A shelf in a crane leg's rear cabinet carries the pump and oil cooler, and the posts of the oil tank stand on it. Take x across from the leg's middle and y rearward from its centre. The shelf lies on two side frames, 51 mm wide and 820 mm apart inside, whose level tops end at y 1,110, and must stay within x ±470 and y 423 to 1,244. The pump, 150 kg on rubber mounts with M12 studs, has its feet on a 254 mm square centred at x 110, y 725. The cooler, 11 kg, is centred at x 280, y 1,095, bolts down with M12 at 160 mm either side, and blows downward through a 250 mm square. Five hoses come down between x −110 and 70, y 1,060 and 1,160. Tank posts, 50 mm square, stand at x ±430, y 525 and 925, with about 750 kg between them. Oil and damp are normal; 24 are needed a year.

The tank's posts stand right over the side frames, so its 750 kg passes straight through the shelf. Only pump and cooler bend it. The pump's 1.5 kN at mid-span gives about 19 MPa in a plate 12.7 mm thick, counting only the 590 mm of its width between the edge at y 430 and the hose slot.

The thickness has a second use: it is enough for M12 threads. Six 12 mm holes take the pump's mounts and the cooler's bolts, with no nuts to hold from below.

The plate is S235, laser-cut, 930 by 810 mm. Its sides end 4 mm beyond the frames' outer faces and leave room for the lines that rise beside it. Two openings with 20 mm corner radii are cut at once with the outline: a 250 mm square for the cooler's air and a slot of 200 by 150 mm around the hoses. It is welded to the frames and painted.

CAD program (build123d, mm):

```python
"""Pump shelf."""

from build123d import *

T13 = 12.7
SHELF_W = 930
SHELF_BACK = 430
PUMP_SHELF_FRONT = 1240
HOSE_SLOT = (200, 150)
TANK_Y = 725
COOLER_AT = (280, 1095)
COOLER_BOLTS = [(-160, 0), (160, 0)]
COOLER_DUCT = 250
PUMP_AT = (110, TANK_Y)
PUMP_FEET = (254, 254)
Z = Vector(0, 0, 1)
CUT = Mode.SUBTRACT


def both(points):
    """A symmetric outline from its right half."""
    return [*points, *[(-x, y) for x, y in reversed(points)]]


def corners(w, h):
    return [(i * w / 2, j * h / 2) for i in (-1, 1) for j in (-1, 1)]


def outline(points):
    with BuildSketch() as s:
        with BuildLine():
            Polyline(*points, close=True)
        make_face()
    return s.sketch


def oblong(w, y0, y1):
    return both([(w / 2, y0), (w / 2, y1)])


with BuildPart() as p:
    with BuildSketch():
        add(outline(oblong(SHELF_W, SHELF_BACK, PUMP_SHELF_FRONT)))
        with Locations(COOLER_AT):
            RectangleRounded(COOLER_DUCT, COOLER_DUCT, 20, mode=CUT)
        with Locations((-20, COOLER_AT[1])):
            RectangleRounded(*HOSE_SLOT, 20, mode=CUT)
    extrude(amount=T13, dir=Z)
    for at, bolts in ((PUMP_AT, corners(*PUMP_FEET)), (COOLER_AT, COOLER_BOLTS)):
        with Locations(at), Locations(*bolts):
            Hole(6, T13)

result = p.part
```
